Each arm of a folding drone is locked open by a hand-turned bolt on the outer half of the joint. Its tip enters this seat in the inner half, and must pull the two halves together without play.

- Datum: the arm tube's axis and the joint's parting face.
- Bolt: stainless, square to the tube, 9.0 mm behind the face. Its tip is a cone of 10° a side, 4 mm long and 6.76 mm across at its large end, which stands 17.5 mm from the tube's axis when locked. As it wears it may go 1 mm deeper.
- Inner half: aluminium, with a flat 17.5 mm from the tube's axis. The seat's own axis lies 9.15 mm behind the face. Room: 13 mm across, 5.5 mm deep.
- Load: 1.3 kN along the tube, with vibration.
- Locked and freed daily, in grit and rain.
- 800 a year.

A stainless cone turning against bare aluminium would gall it, so the seat is a separate bush, turned from phosphor bronze and pressed in.

The bore has the bolt's 10° taper but is 0.15 mm larger in radius: 7.06 mm across at its mouth. As the seat's axis also lies 0.15 mm further from the face, the cone touches only the flank toward the parting face. Tightening it pulls the outer half inward, and the play goes.

The bush is 4.5 mm long, so the 4 mm cone bears over its whole length. The bore is open at the bottom, and a worn cone can go deeper. The load gives 1,300/(4 x 6.1) = 53 MPa of projected pressure. It starts higher, as the wider bore touches along a narrow line until it beds in.

Outside it is 10.03 mm, for 0.03 mm of press in a 10 mm hole, with a wall of about 1.5 mm at the mouth. A 0.3 mm chamfer leads it in.

The model, in build123d:

```python
"""Lock seat. z is the distance from the tube's axis, along the seat's own axis, which lies 9.15 mm behind the parting face."""

import math
from build123d import *

RUNNING, PRESS = 0.02, 0.03  # off the radius of a pin or spigot; on the diameter of one that is pressed in
LOCK_FLAT = 17.5
LOCK_GUIDE = 6.8
PILOT_TAPER = 10
LOCK_SEAT = 10
LOCK_SEAT_H = 4.5
LOCK_DRAW = 0.15  # the seat lies further from the parting face than the bolt, whose taper so draws the fold shut


def turned(profile):
    """Revolves (radius, z) points about z."""
    with BuildSketch(Plane.XZ, mode=Mode.PRIVATE) as sketch:
        Polygon(*profile, align=None)
    revolve(sketch.sketch, Axis.Z)


TAPER, GUIDE_R = math.tan(math.radians(PILOT_TAPER)), LOCK_GUIDE / 2 - RUNNING
SEAT_R, SEAT_FLOOR = (LOCK_SEAT + PRESS) / 2, LOCK_FLAT - LOCK_SEAT_H
SEAT_PROFILE = [(GUIDE_R + LOCK_DRAW, LOCK_FLAT), (GUIDE_R + LOCK_DRAW - LOCK_SEAT_H * TAPER, SEAT_FLOOR), (SEAT_R - 0.3, SEAT_FLOOR), (SEAT_R, SEAT_FLOOR + 0.3), (SEAT_R, LOCK_FLAT)]

with BuildPart() as bush:
    turned(SEAT_PROFILE)

result = bush.part
```
